In a robot's wrist, two parallel shafts 84 mm apart must turn at the same speed in opposite directions. Design one gear to sit on both of them; 800 a year.

Each shaft has a 12 mm seat, m5, with a key of 4 × 4 × 14 mm. Measured from the face of the ball bearing behind the gear, the key's middle is at 8 mm and a circlip sits at 16 mm. The bearing's inner ring may be touched up to 18 mm diameter; its outer ring stands still. The gear box has a round room of 90 mm for each gear, with its floor at 3 mm and its lid at 21 mm.

Peak torque is 16 Nm, both ways, and speed reaches 3,800 rpm. It runs in grease. Play between the gears shows at the tool, so keep it small.

Equal gears at 84 mm each have an 84 mm pitch circle. Module 1.5 gives 56 teeth and 87 mm over the tips, which leaves 1.5 mm to the wall of the room.

The gear fills the 16 mm between bearing and circlip. The first 4 mm are an 18 mm hub that touches only the bearing's inner ring and lifts the teeth 1 mm off the floor. The other 12 mm are teeth.

That is more width than strength asks for: 16 / 0.042 = 381 N, about 50 MPa at the root. But the 14 mm key needs the length. It presses the keyway with about 180 MPa.

The pitch line runs at 0.042 × 398 = 16.7 m/s, so the flanks must be good. The gear is 16MnCr5: turned, broached, hobbed and case-hardened. The bore is then ground, and the flanks from it, with 0.05 module of play. It goes onto the shaft warm.

CAD program (FreeCAD, mm):

```python
"""Transfer gear. The bearing's face, from which the brief measures, is at z = 81; the lid is toward +z."""

import math
import FreeCAD as App
import Part
from FreeCAD import Vector

KEY = {12: (4, 4, 14, 2.5, 1.8)}  # DIN 6885 by shaft: wide, high, long, deep in shaft and hub

WRIST_MODULE = 1.5
TRANSFER_Z = 56

PRESSURE_ANGLE = math.radians(20)
BACKLASH = 0.05

face = (85, 97)  # from, to
bore = 12
hub = (18, 81)  # diameter and where it starts, below the teeth
lead = 0.5


def polar(r, angle, z):
    return Vector(r * math.cos(math.radians(angle)), r * math.sin(math.radians(angle)), z)


def turned(profile):
    """The section (r, z) revolved about z."""
    points = [Vector(r, 0, z) for r, z in profile]
    section = Part.Face(Part.makePolygon(points + points[:1]))
    return section.revolve(Vector(0, 0, 0), Vector(0, 0, 1), 360)


def half_tooth(module, teeth, r):
    """Half the angle of an involute tooth at radius r, in degrees."""
    def involute(angle):
        return math.tan(angle) - angle

    base = module * teeth / 2 * math.cos(PRESSURE_ANGLE)
    return math.degrees((math.pi / 2 - BACKLASH / 2) / teeth + involute(PRESSURE_ANGLE) - involute(math.acos(min(base / r, 1))))


def tooth_gaps(module, teeth, z0, z1):
    pitch = module * teeth / 2
    root, tip = pitch - 1.25 * module, pitch + module + 0.1
    radii = [root, (root + pitch) / 2, pitch, (pitch + tip) / 2, tip]
    middle = 180 / teeth
    flanks = [[polar(r, middle + side * (middle - half_tooth(module, teeth, r)), z0) for r in radii] for side in (-1, 1)]
    curves = []
    for flank in flanks:
        curve = Part.BSplineCurve()
        curve.interpolate(flank)
        curves.append(curve.toShape())
    outside = polar(tip + 1, middle, z0)
    outline = Part.Wire([
        curves[0],
        Part.makeLine(flanks[0][-1], outside),
        Part.makeLine(outside, flanks[1][-1]),
        curves[1],
        Part.makeLine(flanks[1][0], flanks[0][0]),
    ])
    gap = Part.Face(outline).extrude(Vector(0, 0, z1 - z0))
    return [gap.rotated(Vector(0, 0, 0), Vector(0, 0, 1), 360 * k / teeth) for k in range(teeth)]


# The section (r, z), with lead-in chamfers
tip = WRIST_MODULE * (TRANSFER_Z / 2 + 1)
z0, z1 = face
wheel = turned([
    (bore / 2 + lead, hub[1]),
    (hub[0] / 2 - lead, hub[1]),
    (hub[0] / 2, hub[1] + lead),
    (hub[0] / 2, z0),
    (tip - lead, z0),
    (tip, z0 + lead),
    (tip, z1 - lead),
    (tip - lead, z1),
    (bore / 2 + lead, z1),
    (bore / 2, z1 - lead),
    (bore / 2, hub[1] + lead),
])
# The seam lies in a tooth gap, so that it splits no tooth
wheel.rotate(Vector(0, 0, 0), Vector(0, 0, 1), 180 / TRANSFER_Z)

keyway = Part.makeBox(bore / 2 + KEY[bore][4], KEY[bore][0], z1 - hub[1] + 2, Vector(0, -KEY[bore][0] / 2, hub[1] - 1))

result = wheel.cut(tooth_gaps(WRIST_MODULE, TRANSFER_Z, z0, z1)).cut(keyway)
Part.show(result)
```
